- Lower half of a drone's autopilot case: holds the board and the nose and belly sensors, shielded from 72 Hz rotor vibration. 1,000 a year.
- Datum: x forward, y left, z up from the ground.
- Board 74 x 52, centre (160, 0), underside z 57; 2.2 tapping screws at (134, ±23), (193.5, ±19). Plugs leave aft within 48 of width; upright sockets at (142, ±23) and (193.4, 0) need room for a gripper.
- Four silicone dampers, 0.5 N/mm each, at (147, ±35.5), (207, ±16): they button upward into 5 mm holes in a 1.4 plate, underside z 60.6.
- Camera foot on z 62, 2.2 screws at (205.5, ±6); ahead of them its housing, 20 wide behind a 19 mm barrel, dips below z 62 from x 210.9.
- Ranger, 16 across, at (142, -7) and flow camera, 10 across, at (142, 11) hang below z 49.5.
- Lid closes at z 62, screws at (166, ±33.8).
- Suspended mass: 107 g.

On four dampers 107 g moves at √(2,000 / 0.107) / 2π = 22 Hz, far enough under 72 Hz to isolate the sensors. The cradle only has to hold everything as one body, so it is a light PC-ABS moulding with 1.2 mm walls.

It is a tub from z 49.5 to 62, with about 1.2 mm round the board. A 1.4 mm ledge at the rim does several jobs: it seats the lid, reaches out as ears for the dampers and lid screws, and runs forward as the camera's shelf. The shelf is notched for the camera's housing. A tongue rises 1.5 mm inside the lid's seat to keep water out, and is cut away beside the upright sockets.

Four bosses carry the board. Two collars under the floor hold the ranger and the flow camera for bonding. The rear wall has a 48 mm notch for the plugs, its sides leaning 3° so the mould's halves can shut there without a slide.

The model, in FreeCAD:

```python
"""Autopilot cradle."""

import math
import FreeCAD as App
import Part
from FreeCAD import Vector

SIDES = (1, -1)
WALL = 1.4
DRAFT = 1.0
THIN = 1.2  # the wall of the autopilot's case
CORNER_R = 0.7
SHUT_OFF = 3  # the lean of notches and seams at which a mould's halves shut on each other
SMALL_PILOT = 1.75
SMALL_BOSS = 4.6
LENS_D = 19
BLISTER_X = 142
RANGER_Y = -7
RANGER_D = 16
FLOW_Y = 11
FLOW_D = 10
PILOT_X = 160
PILOT_Z = 57
PILOT_HOLES = [(x, side * y) for x, y in ((-26, 23), (33.5, 19)) for side in SIDES]
PLUG_ROW = -33.7  # the sockets along the rear edge face aft, three over the board and four under it
PILOT_PLUGS = {"loom": (PLUG_ROW, -12.9), "payload": (PLUG_ROW, 4.8), "gnss": (PLUG_ROW, 16.9), "service": (PLUG_ROW, -17), "ranger": (PLUG_ROW, 1), "flow": (PLUG_ROW, 19),
               "left": (-18, 23), "right": (-18, -23), "radio": (-7, -23), "fan": (PLUG_ROW, 10), "camera": (33.4, 0)}
CASE_SIZE, CASE_R, CASE_Z, CASE_RIM, CASE_TONGUE, CASE_TOP = (79, 57), 6, 49.5, 62, 1.5, 78
CASE_LAP = THIN + 0.2
CASE_GATE_W = 48
LID_SCREWS = [(166, side * 33.8) for side in SIDES]
PLUG_NOTCH = 14
DAMPERS = [(x, side * y) for x, y in ((147, 35.5), (207, 16)) for side in SIDES]
DAMPER_D = 9
DAMPER_NECK = 5
CAMERA_SCREWS = [(205.5, side * 6) for side in SIDES]


def tan(degrees):
    return math.tan(math.radians(degrees))


def plan(points):
    """x and y of points on the autopilot."""
    return [(PILOT_X + x, y) for x, y in points]


def outline(length, width, z, r=0):
    """A rectangle around the z axis, with round corners if r is given."""
    x, y = length / 2 - r, width / 2 - r
    corners = [Vector(x, y, z), Vector(-x, y, z), Vector(-x, -y, z), Vector(x, -y, z)]
    if not r:
        return Part.makePolygon(corners + corners[:1])
    arcs = [Part.makeCircle(r, corner, Vector(0, 0, 1), 90 * i, 90 * i + 90) for i, corner in enumerate(corners)]
    edges = []
    for arc, following in zip(arcs, arcs[1:] + arcs[:1]):
        edges += [arc, Part.makeLine(arc.valueAt(arc.LastParameter), following.valueAt(following.FirstParameter))]
    return Part.Wire(edges)


def peg(d, tip, root, draft=DRAFT):
    """A boss or core pin along z: d across at its tip, wider towards its root."""
    height = abs(root - tip)
    return Part.makeCone(d / 2, d / 2 + height * tan(draft), height, Vector(0, 0, tip), Vector(0, 0, root - tip))


def pad(length, width, tip, root, r=0, draft=DRAFT):
    """A rib, pad or pocket along z: length x width at its tip, wider towards its root."""
    more = abs(root - tip) * tan(draft)
    wires = [outline(length, width, tip, r), outline(length + 2 * more, width + 2 * more, root, r + more if r else 0)]
    return Part.makeLoft(wires, True, True)


def put(shape, places):
    """A feature at each of the places."""
    return [shape.translated(Vector(x, y, 0)) for x, y in places]


def drill(places, d, low, high):
    """Straight holes along z."""
    return put(Part.makeCylinder(d / 2, high - low, Vector(0, 0, low)), places)


def core(places, d, bottom, mouth):
    """Blind holes with draft, d across half-way down."""
    return put(peg(d - abs(mouth - bottom) * tan(0.6), bottom, mouth, 0.6), places)


def level(edges, *heights):
    """Those of the edges that lie flat at one of these heights."""
    found = []
    for edge in edges:
        first, last = edge.FirstParameter, edge.LastParameter
        points = [edge.valueAt(k) for k in (first, (first + last) / 2, last)]
        if any(all(abs(point.z - z) < 0.01 for point in points) for z in heights):
            found.append(edge)
    return found


def creases(part, edges):
    """Those of the level edges that are inside corners: three of the four quarters around them are solid."""
    found = []
    for edge in edges:
        middle = (edge.FirstParameter + edge.LastParameter) / 2
        point = edge.valueAt(middle)
        up = Vector(0, 0, 0.1)
        across = edge.tangentAt(middle).cross(up)
        quarters = [point + across + up, point + across - up, point - across + up, point - across - up]
        if sum(part.isInside(quarter, 1e-6, False) for quarter in quarters) == 3:
            found.append(edge)
    return found


def tub(length, width, floor, rim, r, inset, draft=DRAFT):
    """The skin of a thin box, length x width at its floor, whose edge is rounded; or the room that lies inset inside it."""
    form = pad(length - 2 * inset, width - 2 * inset, floor + inset, rim + inset, r - inset, draft)
    return form.makeFillet(CORNER_R + THIN - inset, level(form.Edges, floor + inset))


def cradle_form(inset=0):
    """The cradle's skin from its floor to the top of its tongue, or the room that lies inset inside it."""
    less = (CASE_RIM - CASE_Z) * tan(DRAFT)
    length, width = (side - 2 * less for side in CASE_SIZE)
    return tub(length, width, CASE_Z, CASE_RIM + CASE_TONGUE, CASE_R - less, inset).translated(Vector(PILOT_X, 0, 0))


def cradle_gate():
    """The notch in the rear wall for the plugs."""
    gate = pad(8, CASE_GATE_W, CASE_Z + THIN + 0.9, CASE_RIM + 4, draft=SHUT_OFF)
    return gate.translated(Vector(PILOT_X - CASE_SIZE[0] / 2, 0, 0))


def plate(x, length, width, r):
    """A piece of the ledge with round corners."""
    face = Part.Face(outline(length, width, CASE_RIM - WALL, r))
    return face.extrude(Vector(0, 0, WALL)).translated(Vector(x, 0, 0))


def ears(x, y, d):
    """A strip across the ledge with round ends, d wide, centred on y at either side."""
    low = CASE_RIM - WALL
    strip = Part.makeBox(d, 2 * y, WALL, Vector(x - d / 2, -y, low))
    return [strip] + [Part.makeCylinder(d / 2, WALL, Vector(x, side * y, low)) for side in SIDES]


PILOT_SCREWS = plan(PILOT_HOLES)

(rear_x, rear_y), (front_x, front_y) = DAMPERS[::2]
collars = ((RANGER_Y, RANGER_D), (FLOW_Y, FLOW_D))  # for the downward sensors

# the ledge for the lid, the ears, and the camera's shelf
length, width = (side + 2 * CASE_LAP for side in CASE_SIZE)
ledge = plate(PILOT_X, length, width, CASE_R + CASE_LAP)
ledge = ledge.fuse(ears(*LID_SCREWS[0], 7) + ears(rear_x, rear_y, DAMPER_D + 1)
                   + [plate(front_x - 5, DAMPER_D + 11, 2 * front_y + DAMPER_D + 1, DAMPER_D / 2)])
ledge = ledge.cut(plate(front_x + 7.5, 8, LENS_D + 3, 1)).removeSplitter()

cradle = cradle_form().fuse(ledge).removeSplitter()
cradle = cradle.cut(cradle_form(THIN))
bosses = put(peg(SMALL_BOSS - 0.4, PILOT_Z, CASE_Z + 1), PILOT_SCREWS)
bosses += put(peg(SMALL_BOSS, CASE_RIM - 5.5, CASE_RIM - 1), CAMERA_SCREWS + LID_SCREWS)
for y, d in collars:
    bosses += put(peg(d + 2 * THIN, CASE_Z - 3, CASE_Z + 0.5), [(BLISTER_X, y)])
cradle = cradle.fuse(bosses).removeSplitter().Solids[0]
cradle = cradle.makeFillet(CORNER_R, creases(cradle, level(cradle.Edges, CASE_Z, CASE_Z + THIN, CASE_RIM - WALL)))
cradle = cradle.cut(cradle_gate())
# the tongue is notched beside the antennas' sockets and the ribbon's lock, for a gripper
cradle = cradle.cut(put(pad(PLUG_NOTCH, PLUG_NOTCH, CASE_RIM, CASE_TOP), plan([PILOT_PLUGS[name] for name in ("left", "right", "camera")])))
holes = drill(DAMPERS, DAMPER_NECK, CASE_RIM - WALL, CASE_RIM)
holes += core(PILOT_SCREWS, SMALL_PILOT, CASE_Z + WALL, PILOT_Z)
holes += drill(CAMERA_SCREWS + LID_SCREWS, SMALL_PILOT, CASE_RIM - 6, CASE_RIM)
for y, d in collars:
    holes += core([(BLISTER_X, y)], d + 0.1, CASE_Z, CASE_Z - 3)
    holes += drill([(BLISTER_X, y)], d - 3, CASE_Z, CASE_Z + THIN)
cradle = cradle.cut(holes)

result = cradle.removeSplitter()
Part.show(result)
```
